Two small vessels in the degreaser, a water separator and a distillate receiver, are open at the top so that they can be cleaned. Both take the same lid, which makes 40 a year. It should come off by hand.

From the vessel's centre:

- The lid closes a flange 240 x 160 mm, with corners of 8 mm and an opening of 196 x 116 mm. The flange is 6 mm thick.
- The flange has four M6 threads, 65 mm to each side along its length and 71 mm across.
- A ring of soft sponge, 3 mm thick, covers the whole flange. It must be squeezed to 2 mm all round to keep the vapour in.
- A vent tube rises past one end, with its near side 136 mm from the centre.

The vessels are vented, so there is no pressure. Fluorinated solvent and some water wet the underside.

A flat plate is enough, since there is no pressure and the sponge makes the seal. It is laser cut from stainless 304, which stands solvent and water, then tumbled for the hands that lift it, and passivated.

The outline follows the flange, 240 x 160 mm with 8 mm corners, so that all of the sponge is pressed. At the end it stays 16 mm clear of the vent tube. Four holes of 7 mm let M6 knob screws through with 1 mm of play, and the lid drops on without searching.

The thickness is a matter of stiffness. The screws stand 65 mm from the centre, and the ends reach 55 mm beyond them, where only the plate itself holds the sponge down. Bending goes with the cube of the thickness: a lid of 2 mm would lift 3.4 times as far at its ends as this one of 3 mm, and there is just 1 mm of squeeze to lose. At 0.9 kg it is still easily lifted with one hand.

The model, in FreeCAD:

```python
"""Vessel lid."""

import FreeCAD as App
import Part
from FreeCAD import Vector

BOTH = (-1, 1)
VESSEL_L = 200
VESSEL_W = 120
VESSEL_RIM = 20
VESSEL_LID_T = 3
KNOB_SPAN = (130, 142)


def corners(length, width):
    return [(i * length / 2, j * width / 2) for j in BOTH for i in BOTH]


t = VESSEL_LID_T
hole = 7

length = VESSEL_L + 2 * VESSEL_RIM
width = VESSEL_W + 2 * VESSEL_RIM
plate = Part.makeBox(length, width, t, Vector(-length / 2, -width / 2, 0))
plate = plate.makeFillet(8, [e for e in plate.Edges if e.BoundBox.ZLength > t / 2])
plate = plate.cut([Part.makeCylinder(hole / 2, t, Vector(x, y, 0)) for x, y in corners(*KNOB_SPAN)])

result = plate
Part.show(result)
```
